- In the motor drive of a pole-mounted switch, this is the driven plate of a slip clutch. It passes 90 N m to the crank shaft and slips above that, about 3° at the end of each stroke.
- It is squeezed between two friction linings, 40 mm inside and 58 mm outside, and turns on a bronze bush of 40 mm.
- The crank shaft ends in a drum over the clutch: 61 mm bore, 70 mm outside, its open rim level with the first lining. The rim can be notched to suit the plate.
- The plate also centres the drum, which presses on it sideways with about 500 N.
- It must be free to move along the axis as the linings wear.
- The slipping torque must not drift through rust. The clutch sits outdoors behind a cover plate, in damp and polluted air, -25 to +40 °C.
- 500 a year.

Rust on the friction faces would change the torque at which the clutch slips, so the plate is stainless. It is cut from cold-rolled 304 sheet, whose faces are smooth enough for the linings to run on as they are. Laser-cutting and deburring finish it.

The disc is 60.7 mm across. It covers the linings fully and centres the 61 mm drum. Its bore of 40.3 mm turns on the bush; at 6 mm thickness the drum's 500 N press there with 500 / (40 x 6) = 2 MPa.

Four lugs, 11.7 mm wide, reach into 12 mm notches in the drum's rim. They can slide along the notches as the linings wear. Inside its rounded corners each bears on 3 x 6 mm at a radius of 32 mm: 90 / 0.032 / 4 = 703 N, or 39 MPa. If only two lugs touch, it is 78 MPa, still far below yield.

The lugs end at 69 mm, inside the drum's outside diameter.

The model, in OpenSCAD:

```openscad
// Clutch plate.

$fn = 192;

CLUTCH_SEAT = 40;
CLUTCH_PLATE_T = 6;
CLUTCH_LUGS = 4;
CLUTCH_LUG_W = 12;
DRUM_D = 70;
DRUM_BORE = 61;

module rounded_rectangle(size, r) {
    offset(r = r)
        square([size[0] - 2 * r, size[1] - 2 * r], center = true);
}

linear_extrude(height = CLUTCH_PLATE_T)
    difference() {
        union() {
            circle(r = DRUM_BORE / 2 - 0.15);
            for (i = [0 : CLUTCH_LUGS - 1])
                rotate(i * 360 / CLUTCH_LUGS)
                    translate([DRUM_BORE / 2, 0])
                        rounded_rectangle([DRUM_D - DRUM_BORE - 1, CLUTCH_LUG_W - 0.3], 1);
        }
        circle(r = CLUTCH_SEAT / 2 + 0.15);
    }
```
